The camera of an underwater crawler looks out through a glass disc, which this part keeps in place. Depths are from the head's front face.

- Head: 316 stainless, with an internal thread M18 × 0.75, 5 mm deep.
- Glass: 17 mm in diameter, 3 mm thick, its front at 3.5 mm depth; it rests on a flat seat over a 12 × 1.5 O-ring, which it must keep squeezed.
- The camera sees through a 9.8 mm opening behind the glass; nothing in front may narrow it or throw glare into it.
- Nothing may stand proud of the head's face.
- Water at 0.3 MPa presses the glass inward.
- Must come out again after years in dirty water.
- 60 a year.

Water holds the glass down at depth, so this ring only has to squeeze the O-ring and keep the glass in at the surface. A threaded ring turned from 316 does that. Using the head's own metal keeps a fine thread from corroding solid; it goes in with PTFE paste, since stainless on stainless can seize.

It is 3.5 mm thick and so finishes flush with the head. After 0.3 mm chamfers that leaves 2.9 mm of thread, nearly four turns.

The 13 mm bore covers 2 mm of the glass's edge and stays well outside the 9.8 mm opening. Its front edge opens by a further 0.8 mm chamfer for the view, and the ring is blackened against glare. A slot 1.5 mm wide and 0.8 deep across the front takes a ring key, so nothing stands proud.

CAD program (build123d, mm):

```python
"""Lens retainer. z = 0 is its back, on the glass; Z points out of the head, whose front face lies at z = 3.5."""

import math
from build123d import *

CUT = Mode.SUBTRACT
DOWN = (Align.CENTER, Align.CENTER, Align.MAX)
LEAD_IN = 0.3
RETAINER_D = 18
RETAINER_T = 3.5
RETAINER_BORE = 13
RETAINER_KEY, RETAINER_KEY_DEPTH = 1.5, 0.8  # slots for a ring key


def section(*points):
    """Half the section of a round piece, from (diameter, z) corners."""
    with BuildSketch(Plane.XZ) as s:
        with BuildLine():
            Polyline(*[(d / 2, z) for d, z in points], close=True)
        make_face()
    return s.sketch


def land(d, z0, z1, start=0, end=0):
    """The corners of one diameter from z0 to z1, with a chamfer at either end (negative in a bore)."""
    way = math.copysign(1, z1 - z0)
    first = [(d - 2 * start, z0), (d, z0 + way * abs(start))] if start else [(d, z0)]
    return first + ([(d, z1 - way * abs(end)), (d - 2 * end, z1)] if end else [(d, z1)])


with BuildPart() as p:
    revolve(section(*land(RETAINER_D, 0, RETAINER_T, LEAD_IN, LEAD_IN), *land(RETAINER_BORE, RETAINER_T, 0, -0.8)), Axis.Z)
    with Locations((0, 0, RETAINER_T)):
        Box(RETAINER_D + 1, RETAINER_KEY, RETAINER_KEY_DEPTH, align=DOWN, mode=CUT)

result = p.part
```
